A 1 kW servo motor needs its pinion. Measure from the motor's flange face toward the shaft's end. The shaft is 19 mm, ends at 35, and has a 27 mm shoulder at 6, a 6 mm key seated from 10 to 32 and an M6 thread 16 deep in its end. The motor sits on a plate 16 thick with a 70 mm bore, and must come off with the pinion in place.

The wheel it drives has 106 teeth, module 1.5, 20 degrees, and lies between 59 and 71, with its axis 112.5 away. A casting wall stands at 76. Expect 7 N m at peak, 4,500 rpm, frequent reversals and grease. One per robot, 300 a year.

The wheel starts 24 mm beyond the shaft's end, so the teeth have to stand out in front of the shaft. I make them solid with a long hub. The centre distance gives 44 teeth, 69 across the tips, and that just passes the 70 mm plate bore.

Teeth run from 58 to 72, 1 wider than the wheel at each side. The hub is 34 across and its bore is blind, ending at 36, so the shaft never bottoms. Reversals would work a loose hub, so an M6 screw from the front draws it against the motor's shoulder. Its head sits in an 11 mm counterbore at 46, on a 10 mm web.

A slotted keyway in a blind bore needs a run-out, so an 8 mm cross hole at 31 gives the tool somewhere to end. At 4,500 rpm the pitch line moves at about 15.6 m/s: hence 16MnCr5, hobbed, hardened at the teeth, ground in the bore and sent out for honing.

The part in CadQuery (millimetres):

```python
"""Roll pinion. z = 0 is the motor's flange face and the shaft points to -z, so a level of 58 in the brief's measure is z = -58 here."""

import math
import cadquery as cq

LEAD = 0.5  # a lead-in chamfer
BACKLASH = 0.1
CLEARANCE = {3: 3.4, 4: 4.5, 5: 5.5, 6: 6.6, 8: 9, 10: 11, 12: 13.5, 16: 17.5}
COUNTERBORE = {4: 8, 5: 10, 6: 11, 8: 14, 10: 18, 12: 19}
KEYS = {5: (5, 3, 2.3), 6: (6, 3.5, 2.8), 8: (7, 4, 3.3), 10: (8, 5, 3.3)}  # DIN 6885: height, depth in shaft, in hub


def polar(r, angle):
    return r * math.cos(math.radians(angle)), r * math.sin(math.radians(angle))


def flank(module, teeth, tip=1):
    """Root, middle and tip of a 20 degree involute flank, as (radius, half the tooth's angle)."""
    r = module * teeth / 2
    base = r * math.cos(math.radians(20))
    involute = lambda radius: math.tan(math.acos(base / radius)) - math.acos(base / radius)
    low, high = max(base, r - 1.25 * module), r + tip * module
    half = (math.pi * module / 2 - BACKLASH) / 2 / r + involute(r)
    return [(radius, math.degrees(half - involute(radius))) for radius in (low, (low + high) / 2, high)]


def toothed(side, teeth, level):
    """The outline of a wheel from one flank; a tooth stands on +x."""
    (low, wide), (middle, half), (high, narrow) = side
    wheel = cq.Workplane("XY", origin=(0, 0, level)).moveTo(*polar(low, -wide))
    for k in range(teeth):
        a = 360 * k / teeth
        if k:
            wheel = wheel.lineTo(*polar(low, a - wide))
        wheel = (
            wheel.threePointArc(polar(middle, a - half), polar(high, a - narrow))
            .lineTo(*polar(high, a + narrow))
            .threePointArc(polar(middle, a + half), polar(low, a + wide))
        )
    return wheel.close()


def tip_d(module, teeth):
    return module * (teeth + 2)


SHAFT, REACH, KEY, SCREW = 19, 35, 6, 6  # the motor's shaft, its key and the screw in its end
SERVO_PILOT = 4
DRUM_REAR = -17
MOTOR_PLATE_THICK = 16
MOTOR_FACE = DRUM_REAR + MOTOR_PLATE_THICK
WRIST_MODULE = 1.5
TEETH = 44
WHEEL_SPAN = (-72, -60)  # of the wheel's teeth
HUB = 34
SEAT = -46  # of the screw's head

bottom, shoulder = WHEEL_SPAN[0] - 1 - MOTOR_FACE, WHEEL_SPAN[1] + 1 - MOTOR_FACE
end, floor = -SERVO_PILOT - 2, -REACH - 1
relief = floor + KEY / 2 + 2

tip_r, hub_r, bore_r = tip_d(WRIST_MODULE, TEETH) / 2, HUB / 2, SHAFT / 2
screw_r, head_r = CLEARANCE[SCREW] / 2, COUNTERBORE[SCREW] / 2

# The section (r, z): up the outside, then down the stepped bore
blank = (
    cq.Workplane("XZ")
    .polyline([
        (tip_r - LEAD, bottom),
        (tip_r, bottom + LEAD),
        (tip_r, shoulder - LEAD),
        (tip_r - LEAD, shoulder),
        (hub_r, shoulder),
        (hub_r, end - LEAD),
        (hub_r - LEAD, end),
        (bore_r + LEAD, end),
        (bore_r, end - LEAD),
        (bore_r, floor),
        (screw_r, floor),
        (screw_r, SEAT),
        (head_r, SEAT),
        (head_r, bottom),
    ])
    .close()
    .revolve(360, (0, 0, 0), (0, 1, 0))
)

teeth = toothed(flank(WRIST_MODULE, TEETH, 1.1), TEETH, bottom).extrude(end - bottom)

# The keyway runs out in a cross hole
keyway = (
    cq.Workplane("XY")
    .box(bore_r + KEYS[KEY][2], KEY, end - relief, centered=(False, True, False))
    .translate((0, 0, relief))
)
cross_hole = (
    cq.Workplane("YZ", origin=(hub_r, 0, relief))
    .circle((KEY + 2) / 2)
    .extrude(-((HUB - SHAFT) / 2 + 2))
)

result = blank.intersect(teeth).cut(keyway).cut(cross_hole)
```
